The drive sprocket of a small robot's track comes in two halves, and this is the outer one, with one of the two rows of teeth. Its datum is the flat face where it meets the inner half, with z outward. A metal drive square, 7 mm across flats and 8.8 across its turned corners, stands up to z = 3.7; a 6 mm spigot continues to z = 6, where an M4 screw with a 9 mm washer clamps the hub. The track has a pitch of 8.1 mm and hinge knuckles 3.2 mm in diameter. The 20 teeth run in an open lane centred on z = 19.6, whose inner wall is at z = 18. The track's outer guide horns pass between z = 12.7 and 14.7 and reach in to a radius of 18.5 mm. A stalled motor puts 31 N on the track, possibly on one tooth. Nothing may pass z = 24. The robot works among floor grit, and 4,000 halves are made a year.

Twenty teeth at 8.1 mm pitch give a pitch radius of 25.9 mm. The shape is moulded in ABS; at 4,000 a year a small two-plate mould pays, and everything draws along the axis, and the hub, the spokes and the rim's bore have 1.5° of draft.

The teeth stand far outside the hub's seat, so the rim, with a 2 mm wall, sits on ten dished spokes, 1.8 mm thick at the foot and 1.2 at the top. The dish leaves room for the guide horns, which the rim's underside, at z = 15, clears by 0.3 mm. Open spokes also let grit fall out.

A tooth is 2.4 mm wide on the pitch circle and 3.8 at its root. With all 31 N at the tip, 3.1 mm above the root, the stress is 31 × 3.1 / 5.7 = 17 MPa, under half the plastic's strength. The teeth are 2.4 mm thick, 0.4 clear of the lane's wall, and taper to 1.8 at the tip, so they find the lane when the track is pushed aside.

The square socket has 0.1 mm of play and widens toward its mouth. The screw's head sits in a deep recess, out of harm's way.

The model, in CadQuery:

```python
"""Outer sprocket. A toothed rim on ten dished spokes; z = 0 lies on the inner half."""

import math
import cadquery as cq

DRAFT = math.tan(math.radians(1.5))
TRACK_Y = 92.5
PITCH = 8.1
KNUCKLE_R = 1.6
TOOTH_LANES = (-13.9, 16.1)
TEETH, TOOTH_T, TOOTH_W, TIP_R, FLANK, ROOT_FILLET = 20, 2.4, 2.4, 27.3, 22, 0.8  # the width is taken on the pitch circle
TOOTH_TAPER = (1.5, 0.3)  # length and depth on each side; the tips find their lanes when the track is pushed aside
PITCH_R = PITCH / 2 / math.sin(math.pi / TEETH)
ROOT_R = PITCH_R - KNUCKLE_R - 0.1
RING_Y1 = TRACK_Y + TOOTH_LANES[1] - TOOTH_T / 2
SPROCKET_WALL, RIM_R, RIM_Y, RIVET_R = 2, 18.5, 104, 22
HUB_R, HUB_FACE_Y, HUB_SKIRT_Y, BOSS_R, RECESS_D = 11, 104.7, 97, 7.2, 10.5
SPOKES, SPOKE_T = 10, 1.8
SPLIT_Y = 89
FLOOR_Y = 93
SQUARE = 7
SQUARE_PLAY = 0.1
SQUARE_R = 1
SPIGOT_D, SPIGOT_PLAY = 6, 0.2  # reaches through the hub's floor, so that the screw tightens on metal


def turned(points):
    """The solid of revolution about z; the points are radii and heights."""
    return cq.Workplane("XZ").polyline(points).close().revolve(360, (0, 0, 0), (0, 1, 0))


def tooth_ring(z, bore_r):
    """Twenty stubby teeth with straight flanks and round tips; one lies on the x axis."""
    lean, foot = math.radians(FLANK), ROOT_R - 1
    apex = PITCH_R + TOOTH_W / 2 / math.tan(lean)
    half, tip = (apex - foot) * math.tan(lean), (apex - TIP_R) * math.sin(lean) / (1 - math.sin(lean))
    tip_x, tip_y = TIP_R - tip + tip * math.sin(lean), tip * math.cos(lean)
    tooth = (
        cq.Workplane("XY", origin=(0, 0, z))
        .moveTo(foot, -half)
        .lineTo(tip_x, -tip_y)
        .threePointArc((TIP_R, 0), (tip_x, tip_y))
        .lineTo(foot, half)
        .close()
        .extrude(TOOTH_T)
    )
    wheel = cq.Workplane("XY", origin=(0, 0, z)).circle(ROOT_R).extrude(TOOTH_T)
    for k in range(TEETH):
        wheel = wheel.union(tooth.rotate((0, 0, 0), (0, 0, 1), k * 360 / TEETH))
    wheel = (
        wheel.edges("|Z")
        .filter(lambda e: math.hypot(e.Center().x, e.Center().y) < ROOT_R + 0.01)
        .fillet(ROOT_FILLET)
    )
    bore = cq.Workplane("XY", origin=(0, 0, z)).circle(bore_r).extrude(TOOTH_T)
    length, depth = TOOTH_TAPER
    envelope = turned([
        (0, z), (TIP_R - length, z), (TIP_R + length, z + 2 * depth),
        (TIP_R + length, z + TOOTH_T - 2 * depth), (TIP_R - length, z + TOOTH_T), (0, z + TOOTH_T),
    ])
    return wheel.cut(bore).intersect(envelope)


def ring_marks(body, z):
    """The rivet heads between two fine grooves on a tooth ring's face."""
    head = cq.Solid.makeCone(0.7, 0.4, 0.4, pnt=cq.Vector(0, 0, z))
    body = body.union(cq.Workplane("XY").polarArray(RIVET_R, 0, 360, TEETH).eachpoint(lambda loc: head.moved(loc)))
    for r in (RIVET_R - 1.1, RIVET_R + 1.1):
        body = body.cut(turned([(r - 0.2, z), (r, z - 0.2), (r + 0.2, z)]))
    return body


def square_socket(z):
    """Takes the coupling's square; it widens from z downward, which leads the square in."""
    side, spread = SQUARE + SQUARE_PLAY, z * math.tan(math.radians(1))
    mouth = cq.Sketch().rect(side + 2 * spread, side + 2 * spread).vertices().fillet(SQUARE_R + spread).reset()
    end = cq.Sketch().rect(side, side).vertices().fillet(SQUARE_R).reset()
    return cq.Workplane("XY").placeSketch(mouth, end.moved(cq.Location(cq.Vector(0, 0, z)))).loft()


SPOKE_UNDERSIDE = [(r, y - SPLIT_Y) for r, y in ((HUB_R - 0.5, HUB_SKIRT_Y), (HUB_R + 1, HUB_SKIRT_Y), (RIM_R - 1, RIM_Y), (RIM_R + 0.5, RIM_Y))]

ring, rim, face, skirt, floor = (y - SPLIT_Y for y in (RING_Y1, RIM_Y, HUB_FACE_Y, HUB_SKIRT_Y, FLOOR_Y))
top, wall, recess = ring + TOOTH_T, SPROCKET_WALL, RECESS_D / 2

rim_band = turned([
    (RIM_R - (top - rim) * DRAFT, rim), (RIM_R + wall - 0.2, rim), (RIM_R + wall, ring), (RIM_R + wall, top), (RIM_R, top),
])
hub = (
    turned([
        (0, 0), (BOSS_R - (face - wall) * DRAFT, 0), (BOSS_R, face - wall), (HUB_R - wall, face - wall),
        (HUB_R - wall + (face - skirt) * DRAFT, skirt), (HUB_R + (face - skirt) * DRAFT, skirt), (HUB_R, face),
        (recess, face), (recess - (face - floor) * DRAFT, floor + wall), (0, floor + wall),
    ])
    .edges(">Z")
    .edges(cq.selectors.RadiusNthSelector(-1))
    .fillet(0.5)
)

# spokes
lean = (top - skirt) * DRAFT
spoke = (
    cq.Workplane("YZ", origin=(HUB_R - 1, 0, 0))
    .polyline([(-SPOKE_T / 2, skirt - 1), (SPOKE_T / 2, skirt - 1), (SPOKE_T / 2 - lean, top), (lean - SPOKE_T / 2, top)])
    .close()
    .extrude(RIM_R)
)
spokes = spoke
for k in range(1, SPOKES):
    spokes = spokes.union(spoke.rotate((0, 0, 0), (0, 0, 1), k * 360 / SPOKES))
spokes = spokes.intersect(turned([
    *SPOKE_UNDERSIDE, (RIM_R + 0.5, top - 0.3), (RIM_R - 2, top - 0.9), (RIM_R - 4.5, top - 2.3), (HUB_R - 0.5, face - 1.1),
]))

half = tooth_ring(ring, RIM_R + 1).union(rim_band).union(hub).union(spokes)
half = ring_marks(half, top)
half = half.cut(square_socket(floor))
half = half.cut(cq.Workplane("XY").circle((SPIGOT_D + SPIGOT_PLAY) / 2).extrude(top))

result = half
```
